- The knee drive of a walking robot pushes a leg bar through a roller. This part is the roller's running surface in the bar.
- Datum: the bar's pivot, measured along the bar.
- Roller: hardened steel, 8 mm across, 4.7 mm long, slightly crowned. Its centre travels between 17 and 37 mm from the pivot.
- Bar: aluminium, 2 mm thick and 20 mm wide here. A 13 mm bearing hole lies at the pivot.
- A moving crank passes 1.2 mm from the bar's inner face.
- Force: about 200 N with every step, and up to 537 N at the drive's limit with the leg fully bent. It can act in both directions.
- Free play at the roller shows up as wobble in the leg.
- Yearly need: 80.

Contact pressure decides the material. Even a straight roller on a 3 mm track would press with 0.418 × √(537 × 210,000 / (4 × 3)) = 1,280 MPa, and the crown raises that. Aluminium would dent at once, so the track is a separate ring of tool steel O1. It is cut soft, its track is milled, and then it is hardened and ground.

The track is 8.1 mm wide, 0.1 mm more than the roller. Its end centres lie 21.5 mm apart. Placed from 16 to 37.5 mm from the pivot, they let the roller finish its travel without touching either end.

Outside, the ring is 33.5 × 12 mm, with walls of 1.95 mm. This leaves the 20 mm bar about 4 mm on each side.

At 3 mm it is thicker than the bar. The roller's crown has a radius of 80 mm, and at 537 N its contact is about 1.9 mm long; a 2 mm track would leave it no room to shift when the parts tilt under load. Set in the middle, it stands 0.5 mm proud on each face and still clears the crank by 0.7 mm. It is bonded in.

CAD program (build123d, mm):

```python
"""Bar liner. The middle of the slot lies on the origin and one face on z = 0; the bar's pivot is at x = 26.75."""

from build123d import *

CRANK_R = 16
ROLLER_D = 8
SLOT_W, SLOT_OVERRUN = ROLLER_D + 0.1, 0.5
LINER_W, BAR_LINER_T = 12, 3  # the roller's track, hardened to 60 HRC, ground and bonded in
PITCH_OFFSET = 21  # from the rear pivot to the servo's axis
PITCH_SLOT_END = 16  # from the pivot: the roller would meet it at 49 degrees
PITCH_SLOT_L = PITCH_OFFSET + CRANK_R + SLOT_OVERRUN - PITCH_SLOT_END
length = PITCH_SLOT_L
thickness = BAR_LINER_T

with BuildPart() as liner:
    with BuildSketch():
        SlotCenterToCenter(length, LINER_W)
        SlotCenterToCenter(length, SLOT_W, mode=Mode.SUBTRACT)
    extrude(amount=thickness)

result = liner.part
```
